Job: the see-through face of a toy robot's head, which also holds the two lamps that are its eyes.

Datum: centre of the head at the seam of its two shells; x left, y back, z up.
- The shells' outside is an ellipsoid, semi-axes 39.8, 20.5 and 17 mm up or 19.8 mm down. Their inner face lies 1.6 mm inside it.
- Window corners, seen from the front: (±5.2, −3.7), (±14.2, −9.5), (±31.5, −6.1), (±38.6, 0.6), (±29.5, 8.9), (±13, 12.2). They are rounded, in turn, by 11, 9, 16, 6, 24 and 90 mm; the sides leave room for only 4.3, 21 and 82 mm in the last three.
- Ribs in the shells stand at y = −2.85, outside x = ±33.
- Lamps: 5 mm LEDs with a 5.8 mm flange, 8.6 mm long, at x = ±19.6, z = −1.6. They are pushed in from behind by a child.
- It must survive poking fingers and drops, be tinted orange without paint, and need no fasteners.
- 100,000 a year.

A clear piece that gets poked and dropped points to polycarbonate; it is tinted in the resin and injection moulded.

The window's pane is 2.5 mm thick and sits 0.5 mm behind the head's outer surface, so the shells guard its edge. The eye tubes are not guarded: their outer rims stand up to 1.4 mm proud of that surface and will get scuffed. The lamps' tips lie 1.9 mm behind the tubes' front ends, out of the way of scrapes. The pane's edge has 0.15 mm of play at the back and 0.35 mm at the front, which is also the draft for drawing it forwards. A flange 1.25 mm thick spreads behind the shells. It can't come out through the window, and the shells' ribs stop it from behind. The gate is on this hidden flange, so the pane stays clean.

Each LED goes into a tube of 8.4 mm with a 5.2 mm bore. Three crush ribs grip it, and its flange stops on the tube's end. The tubes are open at the front, so the light comes straight out as two distinct eyes.

CAD program (CadQuery, mm):

```python
"""Visor."""

import math
import cadquery as cq

PLAY = 0.15  # between mouldings that slide or lie together
FIT = 0.1  # round a pressed pin, between its crush ribs
CRUSH, CRUSH_R = 0.15, 0.5  # how far a crush rib stands into its mate, and its radius
HEAD_A = 39.8
HEAD_B = 20.5
HEAD_UP = 17
HEAD_DOWN = 19.8
HEAD_WALL = 1.6
WINDOW = [(5.2, -3.7, 11), (14.2, -9.5, 9), (31.5, -6.1, 16), (38.6, 0.6, 6), (29.5, 8.9, 24), (13, 12.2, 90)]
VISOR_BACK = -3
VISOR_FLANGE = [(VISOR_BACK, -3), (VISOR_BACK, 9), (-7, 20), (-25, 20), (-25, -25)]  # behind the shells
EYE_X, EYE_Z, EYE_D, EYE_FRONT, EYE_BACK = 19.6, -1.6, 8.4, -17.8, -8.3
LED_D = 5


def outline(workplane, corners, inset=0.0):
    """A closed wire of lines and arcs through corners (u, v, radius), moved inward by inset."""
    points = [cq.Vector(c[0], c[1], 0) for c in corners]
    around = lambda row: list(zip(row[-1:] + row[:-1], row, row[1:] + row[:1]))
    hand = math.copysign(1, sum(b.cross(c).z for _, b, c in around(points)))
    inward = lambda a, b: cq.Vector(0, 0, hand).cross((b - a).normalized())
    points = [b + (inward(a, b) + inward(b, c)) * (inset / (1 + inward(a, b).dot(inward(b, c)))) for a, b, c in around(points)]
    bends = []
    for (a, b, c), corner in zip(around(points), corners):
        into, out = (b - a).normalized(), (c - b).normalized()
        if len(corner) < 3:
            bends.append([b])
            continue
        half = into.getAngle(out) / 2
        radius = max(corner[2] - inset * math.copysign(1, hand * into.cross(out).z), 0.3)
        run = min(radius * math.tan(half), 0.48 * (b - a).Length, 0.48 * (c - b).Length)
        bends.append([b - into * run, b + (out - into).normalized() * (run * math.tan(half / 2)), b + out * run])
    workplane = workplane.moveTo(bends[0][-1].x, bends[0][-1].y)
    for bend in bends[1:] + bends[:1]:
        workplane = workplane.lineTo(bend[0].x, bend[0].y)
        if len(bend) == 3:
            workplane = workplane.threePointArc(bend[1], bend[2])
    return workplane.close()


def both_sides(corners):
    return [*corners, *((-c[0], *c[1:]) for c in corners[::-1])]


def egg(up, grow=0.0):
    """The upper or lower half of the head's ellipsoid, grown all round."""
    a, b = HEAD_A + grow, HEAD_B + grow
    end = a - 0.2
    angle = math.acos(end / a)
    half = (
        cq.Workplane("XY")
        .moveTo(end, 0)
        .lineTo(end, b * math.sin(angle))
        .ellipseArc(a, b, math.degrees(angle), 180 - math.degrees(angle))
        .lineTo(-end, 0)
        .close()
        .revolve(180, (0, 0, 0), (1 if up else -1, 0, 0))
    )
    height = ((HEAD_UP if up else HEAD_DOWN) + grow) / b
    squash = cq.Matrix([[1, 0, 0, 0], [0, 1, 0, 0], [0, 0, height, 0], [0, 0, 0, 1]])
    return cq.Workplane(obj=half.val().transformGeometry(squash))


def whole_egg(grow):
    return egg(True, grow).union(egg(False, grow))


window = outline(cq.Workplane("XZ", origin=(0, VISOR_BACK, 0)), both_sides(WINDOW), PLAY)
window = outline(window.workplane(offset=HEAD_B + VISOR_BACK), both_sides(WINDOW), PLAY + 0.2).loft(ruled=True)
flange = cq.Workplane("YZ").polyline(VISOR_FLANGE).close().extrude(HEAD_A, both=True)

visor = (
    whole_egg(-0.5)
    .intersect(window)
    .union(whole_egg(-HEAD_WALL - PLAY).intersect(flange))
    .cut(whole_egg(-3))
)

r = LED_D / 2 + FIT
# A crush rib's centre lies CRUSH_R - CRUSH behind its mate's face
rib = cq.Solid.makeCone(CRUSH_R, CRUSH_R - 0.35, 3.7)
for x in (EYE_X, -EYE_X):
    axis = cq.Workplane("XY", origin=(x, 0, EYE_Z))
    eye = outline(
        axis,
        [(0, EYE_FRONT), (EYE_D / 2 - 0.1, EYE_FRONT, 0.4), (EYE_D / 2, EYE_FRONT + 2.2), (EYE_D / 2 - 0.15, EYE_BACK), (0, EYE_BACK)],
    ).revolve(360, (0, 0, 0), (0, 1, 0))
    bore = (
        cq.Workplane("XY", origin=(x, 0, EYE_Z))
        .polyline([(0, EYE_FRONT - 1), (r + 0.1, EYE_FRONT - 1), (r, EYE_BACK - 2.8), (r, EYE_BACK - 0.3), (r + 0.1, EYE_BACK), (0, EYE_BACK)])
        .close()
        .revolve(360, (0, 0, 0), (0, 1, 0))
    )
    crush_ribs = (
        cq.Workplane("XZ", origin=(x, EYE_BACK - 0.3, EYE_Z))
        .polarArray(LED_D / 2 + CRUSH_R - CRUSH, 180, 360, 3)
        .eachpoint(lambda loc: rib.moved(loc), True)
    )
    visor = visor.union(eye).cut(bore).union(crush_ribs)

result = visor
```
